This part joins a servo's output disc to the leg fork below it, passing through a thrust bearing, and also holds the leg up when the foot leaves the ground. Measured up from the fork's face: a bearing with a 20 mm bore and its wider-bored shim fill 0 to 4.2 mm, a fixed aluminium lip with a 20 mm bore lies from 4.2 to 5.5 mm, a loose 20 × 28 mm steel shim from 5.5 to 5.7 mm, and the disc's face is at 6.9 mm. Both shims are drawn at 0.2 mm and picked at assembly, from none to 0.4 mm, so that the lip is neither loose nor pinched. The disc is 22 mm in diameter and 3.6 mm thick, with eight M2 threads on a 16 mm circle and a centre screw, whose head stands on the disc's face, 5.7 mm across and 1.65 mm high; the fork has matching holes, and room above the lip is 28.5 mm in diameter. It turns ±45° under 3.4 N m, with a pull of about 115 N on the lip side and some side force, greased and indoors. The yearly need is six.

It transmits torque, slides in a bore and hangs by a shoulder, so it's a bearing as well as a spacer. Phosphor bronze runs well against the steel shim and the anodised bore, and every working face is round, so it is turned.

- The journal is 19.92 mm, which leaves 0.08 mm in the lip's bore. It takes side force before the servo's shaft does.
- A 26 mm collar overhangs the journal by 3 mm all round and rests on the shim.
- From the fork's face to the disc's face it is 6.9 mm long.
- Above that, a rim 1.5 mm high with a 22.05 mm bore centres the part on the disc.
- Eight 2.2 mm holes let long M2 screws clamp fork, spacer and disc together. Each carries 3.4 / (0.008 × 8) = 53 N at stall.
- A 6.2 mm centre hole clears the head of the disc's own screw.

A 0.5 mm chamfer leads the journal into the bearing.

The model, in CadQuery:

```python
"""Yaw spacer. Passes the yaw torque through the thrust bearing, and hangs by its greased collar on a shim on the bearing plate's lip."""

import math
import cadquery as cq

CLEAR = {2: 2.2, 2.5: 2.7, 3: 3.3, 4: 4.3}
PILOT_HOLE = 6.2  # clears the head of the disc's centre screw
LEAD_IN = 0.5  # the chamfer of every pocket, fork, disc and spigot that another piece slides over
SMALL = dict(name="RX28", width=35.6, nose=12, tail=38.6, thick=35.5, face=16, flange=4, core=24.4, pad=22, pad_end=31,
             disc=22, ring=16, thread=2, row=15, holes=(6, -11, -28), tail_hole=(8.5, -35.8), socket=-20)
THRUST_WASHER = 1
THRUST_CAGE = 2
SHIM = 0.2
THRUST_STACK = 2 * THRUST_WASHER + THRUST_CAGE + SHIM
YAW_LIP = 1.3
COLLAR = (26, 1.2)
SPACER_D, SPACER_LONG, SPACER_RIM = 19.92, THRUST_STACK + YAW_LIP + SHIM + COLLAR[1], (22.05, 1.5)  # the rim centres it on the servo's disc


def ring(servo, count=8):
    """The screws of a disc: all eight, the six toward +y, or every other one."""
    turns = {8: range(8), 6: range(-1, 5), 4: range(0, 8, 2)}[count]
    return [(servo["ring"] / 2 * math.cos(a), servo["ring"] / 2 * math.sin(a)) for a in (math.radians(22.5 + 45 * k) for k in turns)]


(collar, thick), (bore, rim) = COLLAR, SPACER_RIM
flange = cq.Workplane("XY", origin=(0, 0, SPACER_LONG - thick)).circle(collar / 2).extrude(thick + rim)
recess = cq.Workplane("XY", origin=(0, 0, SPACER_LONG)).circle(bore / 2).extrude(rim)

spacer = (
    cq.Workplane("XY")
    .circle(SPACER_D / 2)
    .extrude(SPACER_LONG)
    .faces("<Z")
    .edges()
    .chamfer(LEAD_IN)
    .union(flange)
    .cut(recess)
    .faces(">Z")
    .edges(cq.selectors.RadiusNthSelector(0))
    .chamfer(LEAD_IN)
)
spacer = spacer.cut(cq.Workplane("XY").circle(PILOT_HOLE / 2).extrude(SPACER_LONG + rim))
spacer = spacer.cut(cq.Workplane("XY").pushPoints(ring(SMALL)).circle(CLEAR[2] / 2).extrude(SPACER_LONG + rim))

result = spacer
```
